This is the outer case of a mains bench heater, covering circuit boards and a well at 150 °C; 3,000 are needed a year. Measured from the middle of the front moulding's lower edge, on the chassis floor, the well's 155 × 98 mm mouth is centred 173 mm back, and its gasket needs a flat face 75.5 mm up; that moulding's face leans back 35° and is 3.5 mm thick, a rear one closes the end at 287 mm, and M3 screws rise at x ±81, y 40, 99 and 255 into the case, and at y 22 through it. It is lowered over a jacket 174 × 117 mm round the well and a chassis back 142 mm wide, may be 240 mm wide, must let the boards' warm air out, take an M4 earth stud within reach of the open rear, and hold a lid's magnets on top against 25 N.

The magnets and the earth bond call for steel, and the heat at the well's mouth rules out a plastic deck. I use 1.5 mm DC01, laser-cut as one blank and bent four times into a section 209 mm wide and 77 mm high, with outside radii of 12 mm at the shoulders and 8 mm below. Both ends stay open for the mouldings.

The lower edges turn in as flanges that leave 144 mm between them, enough for the chassis back. Beside the well they are notched to 177 mm, so the jacket passes with 1.5 mm a side. Six 4.2 mm holes take clinched M3 nuts, since 1.5 mm of sheet holds too little thread.

Each side has eighteen rhombic vents that pass a ball of about 5 mm, so no finger gets in. A 12 mm tab stands up from one flange near the rear for the earth stud, with a 1.5 mm relief beside its bend.

The part in FreeCAD (millimetres):

```python
"""Shell: x across, y back from the lower edge of the front moulding (the bezel), z up from the bench, 10 mm below the chassis floor."""

import math

import FreeCAD as App
import Part
from FreeCAD import Vector

SHEET, BEND_R = 1.5, 1.5
WIDTH, DEPTH, FLOOR, DECK = 209, 290, 10, 87
SHOULDER_R, BILGE_R = 12, 8
RAKE = 35  # of the front, from upright
SHELL_REAR = 287
VENT, VENT_R = (6.3, 9), 1  # a rhombus, by its diagonals
VENT_PITCH = (9.5, 6.75)
VENT_ROWS = [(71.5, 3), (66.75, 4), (62, 4), (57.25, 4), (62, 3)]  # first y and count, from the top
VENT_TOP = 58.5
FLANGE_X, NOTCH_X, NOTCH_Y = 72, 88.5, (106, 240)  # lower flanges, notched to pass the jacket
TAB_Y, TAB_W, TAB_TOP, RELIEF = 272, 12, 25, 1.5  # the earth tab, which is reached from the open rear
SHELL_STUD = (FLANGE_X + TAB_W / 2, 19.5)  # x, z
SCREW_X = 81
CASE_SCREWS = [(x, y) for x in (-SCREW_X, SCREW_X) for y in (40, 99, 255)]
M3_CLEAR = 3.4
CLINCH_HOLE = 4.2
STUD_D = 4
FACE_WALL = 3.5
EAR_Y = 22
BEZEL_SCREWS = [(x, EAR_Y) for x in (-SCREW_X, SCREW_X)]
WELL_Y = 173
OPENING = (155, 98)


def seam_y(z):
    """Where the shell meets the back of the bezel."""
    return (z - FLOOR) * math.tan(math.radians(RAKE)) + FACE_WALL / math.cos(math.radians(RAKE))


def shell_edge():
    """The shell's raked front as (y, z), square to the sheet along the flanges and the deck."""
    low, bilge, shoulder = seam_y(FLOOR + 1.5 * SHEET), FLOOR + BILGE_R, DECK - SHOULDER_R
    return [(low, FLOOR), (low, FLOOR + SHEET), (seam_y(bilge), bilge), (seam_y(shoulder), shoulder), (seam_y(DECK), DECK - SHEET), (seam_y(DECK), DECK)]


def vent_places():
    return [(y + i * VENT_PITCH[0], VENT_TOP - row * VENT_PITCH[1]) for row, (y, count) in enumerate(VENT_ROWS) for i in range(count)]


def side_prism(points, x, width):
    """A side view, given as (y, z) points, extruded from x by width."""
    corners = [Vector(x, y, z) for y, z in points]
    return Part.Face(Part.makePolygon(corners + corners[:1])).extrude(Vector(width, 0, 0))


def case_block(inset=0):
    """The rounded case section, from y = 0 to the rear of the shell."""
    low, high = FLOOR + inset, DECK - inset
    block = Part.makeBox(WIDTH - 2 * inset, SHELL_REAR, high - low, Vector(inset - WIDTH / 2, 0, low))
    for z, radius in ((high, SHOULDER_R - inset), (low, BILGE_R - inset)):
        edges = [e for e in block.Edges if e.BoundBox.YLength > 1 and abs(e.CenterOfMass.z - z) < 0.01]
        block = block.makeFillet(radius, edges)
    return block


def vent():
    points = [(VENT[0] / 2, 0), (0, VENT[1] / 2), (-VENT[0] / 2, 0), (0, -VENT[1] / 2)]
    hole = side_prism(points, -WIDTH, 2 * WIDTH)
    return hole.makeFillet(VENT_R, [e for e in hole.Edges if e.BoundBox.XLength > 1])


def bent_angle(corner, along, up, x, width, thick=SHEET, radius=BEND_R):
    """Sheet that runs by 'along' from its outer corner, and stands 'up' there."""
    y, z = corner
    t = thick if along > 0 else -thick
    angle = side_prism([(y, z), (y + along, z), (y + along, z + thick), (y + t, z + thick), (y + t, z + up), (y, z + up)], x, width)
    for bend, r in ((Vector(x + width / 2, y, z), radius + thick), (Vector(x + width / 2, y + t, z + thick), radius)):
        angle = angle.makeFillet(r, [e for e in angle.Edges if e.CenterOfMass.distanceToPoint(bend) < 0.01])
    return angle


def make_shell():
    root = TAB_Y - SHEET - BEND_R - RELIEF
    shell = case_block().cut(case_block(SHEET))
    shell = shell.cut(side_prism([(0, DECK), (0, FLOOR)] + shell_edge(), -WIDTH, 2 * WIDTH))

    hole = vent()
    shell = shell.cut([hole.translated(Vector(0, y, z)) for y, z in vent_places()])

    opening = Part.makeBox(OPENING[0], OPENING[1], SHEET, Vector(-OPENING[0] / 2, WELL_Y - OPENING[1] / 2, DECK - SHEET))
    opening = opening.makeFillet(1, [e for e in opening.Edges if e.BoundBox.ZLength > 1])
    shell = shell.cut(opening)

    # the open underside
    shell = shell.cut(Part.makeBox(2 * FLANGE_X, 2 * DEPTH, SHEET, Vector(-FLANGE_X, -DEPTH, FLOOR)))
    shell = shell.cut(Part.makeBox(TAB_W + RELIEF, DEPTH - root, SHEET, Vector(FLANGE_X, root, FLOOR)))
    shell = shell.cut(Part.makeBox(2 * NOTCH_X, NOTCH_Y[1] - NOTCH_Y[0], SHEET, Vector(-NOTCH_X, NOTCH_Y[0], FLOOR)))
    holes = [Part.makeCylinder(CLINCH_HOLE / 2, SHEET, Vector(x, y, FLOOR)) for x, y in CASE_SCREWS]
    holes += [Part.makeCylinder(M3_CLEAR / 2, SHEET, Vector(x, y, FLOOR)) for x, y in BEZEL_SCREWS]
    shell = shell.cut(holes)

    tab = bent_angle((TAB_Y, FLOOR), root - TAB_Y, TAB_TOP - FLOOR, FLANGE_X, TAB_W)
    stud_x, stud_z = SHELL_STUD
    tab = tab.cut(Part.makeCylinder(STUD_D / 2, SHEET, Vector(stud_x, TAB_Y - SHEET, stud_z), Vector(0, 1, 0)))
    return shell.fuse(tab).removeSplitter()


result = make_shell()
Part.show(result)
```
